Status lights run up both edges of a robot's aluminium column, and this strip covers one row of LEDs and spreads its light. Measured inwards from the column's side face, the groove is 18 mm wide and 8 deep, with an undercut 20.4 wide from 1.5 to 3.6; it is 764 long, open at the top during assembly and closed at both ends afterwards. The LEDs stand 2 mm high on its floor, 31 apart. Hands and cartons brush past; the room may warm by 25 K. 300 a year.

One constant section, 763 mm long, calls for an extrusion. Opal polycarbonate spreads light and stands knocks.

The section is a shallow channel with 1.5 mm walls. Its face is 17.4 mm wide and flush with the column, so nothing catches on it. Two wings, 19.8 over all, slide into the undercut from the top, so it needs no screws or glue. With 0.3 mm of play a side, a wing still holds behind its lip by 0.6 mm when the strip lies fully to the other side.

The channel is hollow behind its face, which leaves 8 - 2 - 1.5 = 4.5 mm between LED and plastic. With LEDs 31 mm apart, soft spots of light will still show.

It is 1 mm shorter than the groove. Against aluminium it grows by about 47 x 10⁻⁶ x 763 x 25 = 0.9 mm.

The part in CadQuery (millimetres):

```python
"""Light diffuser."""

import cadquery as cq

DECK_TOP = 274
COLUMN_TOP = 1038
COLUMN_L = COLUMN_TOP - DECK_TOP
LIGHT_W = 18
GROOVE_LIP = 1.5
GROOVE_W = 20.4
DIFFUSER_T = 1.5
DIFFUSER_PLAY = 0.3

DIFFUSER_L = COLUMN_L - 1  # room to grow by 28 K


def diffuser_corners():
    face, wing, back = LIGHT_W / 2 - DIFFUSER_PLAY, GROOVE_W / 2 - DIFFUSER_PLAY, -GROOVE_LIP - DIFFUSER_PLAY - DIFFUSER_T
    half = [(0, face), (back + DIFFUSER_T, face), (back + DIFFUSER_T, wing), (back, wing), (back, face - DIFFUSER_T), (-DIFFUSER_T, face - DIFFUSER_T)]
    return half + [(x, -y) for x, y in half[::-1]]


diffuser = cq.Workplane("XY").polyline(diffuser_corners()).close().extrude(DIFFUSER_L)

result = diffuser
```
